At the far end of a carriage's belt drive, a fixed post carries the idler pulley: bore 5 mm, 8.5 mm wide, on ball bearings, with the belt's middle 15.5 mm above the deck. The deck is 2 mm thick and has a slot 4.5 mm wide that lets an M4 x 6 screw from below shift 4 mm along the belt, and the fitter tensions the belt by moving the post before tightening that screw. Both belt runs together pull with up to 60 N, the drive reverses at 15 Hz when the carriage shakes, and the yearly need is 1,500.

Round steps on one axis make this a turned part. Stainless 303 cuts freely and needs no coating.

The foot is 12 mm across, to span the 4.5 mm slot. Its M4 thread is 5.5 mm deep; the screw enters 4 mm after the sheet. At 11 mm up, a 6.4 mm collar supports only the bearing's inner ring. The 4.95 mm spindle above it has a groove for a 4 mm E-clip, which leaves the pulley 0.5 mm of end play.

The belt pulls 4.5 mm above the collar: 60 x 4.5 = 270 N mm, and over the spindle's 11.9 mm³ that is 23 MPa. At the deck, 60 x 15.5 = 930 N mm tries to tip the post; the screw resists it with 930 / 6 = 155 N, well within an M4.

Two flats, 10 mm apart, are milled above the lower 5 mm of the foot. A spanner on them keeps the post from turning and levers the belt tight.

The model, in OpenSCAD:

```openscad
// Idler post.

$fn = 96;

PITCH = 0.7;  // metric coarse thread, M4
FIT = 0.05;  // off the spindle's diameter, so that the bearings slide on
DECK = 56;
BELT_Z = 71.5;
eps = 0.01;

IDLER_D = 5;
IDLER_W = 8.5;
POST_D = 12;
POST_TAP = [4, 5.5];  // diameter, depth
POST_FLATS = [10, 5];  // width across, height of the low end
POST_H = BELT_Z - IDLER_W / 2 - DECK - 0.25;
POST_GROOVE = POST_H + IDLER_W + 0.5;
CLIP_D = 4;
CLIP_GROOVE = 0.75;
POST_R = (IDLER_D - FIT) / 2;
POST_TOP = POST_GROOVE + 2.5;
POST_FORM = [
    [0, 0],
    [POST_D / 2, 0],
    [POST_D / 2, POST_H - 1],
    [3.2, POST_H - 1],
    [3.2, POST_H],
    [POST_R, POST_H],
    [POST_R, POST_TOP - 0.4],
    [POST_R - 0.4, POST_TOP],
    [0, POST_TOP]
];

// A hole up from z = 0, with the tap drill's hole beyond the thread.
module tapped(d, depth) {
    translate([0, 0, -eps]) {
        cylinder(d = d, h = depth + eps);
        cylinder(d = d - PITCH, h = depth + 2 * PITCH + eps);
    }
}

module tube(outer, inner, h) {
    rotate_extrude()
        translate([inner / 2, 0])
            square([(outer - inner) / 2, h]);
}

module post() {
    difference() {
        rotate_extrude() polygon(POST_FORM);

        translate([0, 0, POST_GROOVE])
            tube(IDLER_D + 1, CLIP_D, CLIP_GROOVE);

        // a spanner holds it and levers the belt tight
        for (side = [-1, 1])
            translate([side * (POST_FLATS[0] / 2 + 1) - 1, -POST_D / 2, POST_FLATS[1]])
                cube([2, POST_D, POST_H]);

        tapped(POST_TAP[0], POST_TAP[1]);
    }
}

post();
```
